Design the plate that closes the back of a 690 V rotary switch and fixes it in its box. Yearly need: 50,000.

The origin is the shaft axis at the plate's upper face. The shaft's 5 mm journal turns in the plate, its shoulder rests on the upper face, and its clip groove starts 2.7 mm below. A 64 x 68 mm contact chamber sits on top. It has sockets 5.6 mm wide and 5.3 mm deep at (12, 29.5) and (-12, -28.5), and four cups, 8.4 mm wide, that reach 5 mm down at (±22.5, ±26.5). Two 2.9 mm thread-forming screws come down through the sockets, tie the stack together and end 7.3 mm below the upper face.

The box offers two screw bosses at (±36, 3), with pilots 10.8 mm deep for 3.5 x 16 mm screws. Its floor is 10 mm below those bosses' tops. The stack must go in one way only. The handle's 2.5 N m ends in this plate. It works at -25 to +40 °C.

This plate is bearing, screw anchor and mounting in one, next to live parts, so it is moulded in glass-filled, flame-retardant polyamide. It is 2.5 mm thick, which leaves the shaft's clip 0.2 mm or slightly more of play.

The tie screws need more thread than that thickness gives. Bosses 7 mm long hang below the plate and give each screw about 8 mm of engagement, its point included, and stay 3 mm clear of the box floor. Above them, 5.4 mm spigots enter the chamber's sockets. They are 63 mm apart, so 2.5 N m puts 2,500 / 63 = 40 N on each.

Two ears carry the mounting screws outside the chamber. They are raised to 6 mm, because a 16 mm screw through 2.5 mm would go 13.5 mm deep and bottom in the 10.8 mm pilot. With both ears 3 mm off centre, a reversed switch's screws miss the bosses.

The journal runs in a 5.2 mm hole, and four 9 mm holes let the cups through.

The part in build123d (millimetres):

```python
"""Rear plate. z = 0 is its lower face; the brief's origin, on the upper face, lies at z = 2.5."""

from build123d import *

DRAFT = 0.5
PLAY = 0.2
CUT, OPPOSED = Mode.SUBTRACT, [Rot(Z=0), Rot(Z=180)]
BLOCK_X = 60
BLOCK_Y = 68
RIB = 2
END_T = 2.5
CELL_X = 15
DECK = (BLOCK_X, BLOCK_Y, 2)
TIES = [(12, 29.5), (-12, -28.5)]
TIE_D = 2.9
TIE_HOLE = 3.5
BOSS_D = 8
SPIGOT_D = 5.4
SPIGOT_H = 5
FIX_HOLE = 4
FIX_GRIP = 6
EAR_X = 36
EAR_Y = 3
TIE_BOSS_END = -7
EARS = [(EAR_X, EAR_Y), (-EAR_X, EAR_Y)]
JOURNAL_D = 5
STRIP = 1.5
LEG_Y = 12.5
BAY = BLOCK_X / 2 - CELL_X - 2 * RIB  # width of the chamber's well above each cup
PAD_X = CELL_X + RIB + BAY / 2
POLE_PITCH = 2 * LEG_Y + STRIP
LOWER_PADS = [side * Pos(Y=POLE_PITCH) for side in OPPOSED]
CUP_D = 8.4


def drafted(z0, z1, size, at=((0, 0),), taper=DRAFT, mode=Mode.ADD):
    """Extrudes a circle (d), a rounded rectangle (l, w, r) or a sketch from z0 to z1, narrowing on its way."""
    with BuildPart() as prism:
        with BuildSketch(Plane.XY.offset(z0)):
            if isinstance(size, Sketch):
                add(size)
            elif isinstance(size, tuple):
                RectangleRounded(*size)
            else:
                Circle(size / 2)
        extrude(amount=z1 - z0)
        if taper:
            draft(prism.faces().filter_by(Plane.XY, reverse=True), Plane((0, 0, z0), z_dir=(0, 0, z1 - z0)), taper)
    with Locations(*at):
        add(prism.part, mode=mode)


def bore(z0, z1, size, at=((0, 0),)):
    """Cuts a hole or window with no draft."""
    drafted(z0, z1, size, at, 0, CUT)


def clamp_places(pads, ways=(0, 0)):
    """The places of the chamber's cups: two for each pad, each turned by its angle in ways."""
    return [pad * Location((x, 0, 0), way) for pad in pads for x, way in zip((PAD_X, -PAD_X), ways)]


with BuildSketch() as plan:
    RectangleRounded(*DECK)
    with Locations((0, EAR_Y)):
        SlotCenterToCenter(2 * EAR_X, BOSS_D + 2)
with BuildPart() as plate:
    drafted(0, END_T, plan.sketch)
    drafted(END_T, FIX_GRIP, BOSS_D, EARS)
    drafted(0, TIE_BOSS_END, BOSS_D - 1, TIES)
    drafted(END_T, END_T + SPIGOT_H, SPIGOT_D, TIES)
    drafted(END_T + SPIGOT_H, END_T + 1, TIE_HOLE, TIES, mode=CUT)
    drafted(END_T + 1, TIE_BOSS_END, TIE_D - 0.4, TIES, mode=CUT)
    drafted(FIX_GRIP, 0, FIX_HOLE + PLAY, EARS, mode=CUT)
    bore(0, END_T, JOURNAL_D + PLAY)
    bore(0, END_T, CUP_D + 3 * PLAY, clamp_places(LOWER_PADS))

result = plate.part
```
